- A guard under the tail of a quadcopter's deck. It keeps stones off the deck's edge and spreads the pressure of two screw heads.
- Datum: midway between the two screws, y aft.
- M3 screws with 5.7 mm heads pass up through it at (±16, 0). They are 8 mm long, cross the 3 mm deck and need at least 3 mm of thread in the standoffs above.
- The deck backs it from y -10 to about 3 at the middle and to about 5.7 near the screws.
- Worst load: the whole aircraft, 22 N, landing on its tail.
- Dry outdoor use on rough ground.
- 2,000 a year.

Because the deck backs the whole guard, a landing only squeezes it and never bends it. Strength hardly matters, so I take phenolic laminate, which is about half as dense as aluminium and needs no coating.

The screws limit the thickness. Of their 8 mm, 3 mm lies in the deck and at least 3 mm must engage, which leaves 2 mm. At 1.5 mm the screws engage 3.5 mm.

The plate is routed in one pass from sheet. It is about 42 mm wide, with a broad ear around each 3.2 mm screw hole. The ears give the heads full bearing, and the waist between them shrinks to 6 mm, since it only joins them and covers the edge. All corners are rounded, so they don't chip or catch in grass.

The part in build123d (millimetres):

```python
"""Tail plate. About the rear standoffs."""

from build123d import *

SIDES = (1, -1)
M3_HOLE = 3.2
TAIL_T = 1.5
REAR_POST = (16, 105)
TAIL_HALF = [(4, 102, 4), (17, 98, 3), (22, 104, 4), (18, 111, 4), (9, 110, 3), (5, 108, 3)]


def rounded(corners):
    """A face through corners (x, y, radius)."""
    if sum(a[0] * b[1] - b[0] * a[1] for a, b in zip(corners, corners[1:] + corners[:1])) < 0:
        corners = corners[::-1]
    face = Face(Wire.make_polygon([(x, y, 0) for x, y, _ in corners]))
    for x, y, radius in corners:
        face = face.fillet_2d(radius, [face.vertices().sort_by_distance((x, y, 0))[0]])
    return face


def symmetric(half):
    return rounded(half + [(-x, y, r) for x, y, r in reversed(half)])


def pair(x, y):
    return [(side * x, y) for side in SIDES]


with BuildPart() as plate:
    with BuildSketch(Pos(0, -REAR_POST[1])):
        add(symmetric(TAIL_HALF))
        with Locations(*pair(*REAR_POST)):
            Circle(M3_HOLE / 2, mode=Mode.SUBTRACT)
    extrude(amount=TAIL_T)

result = plate.part
```
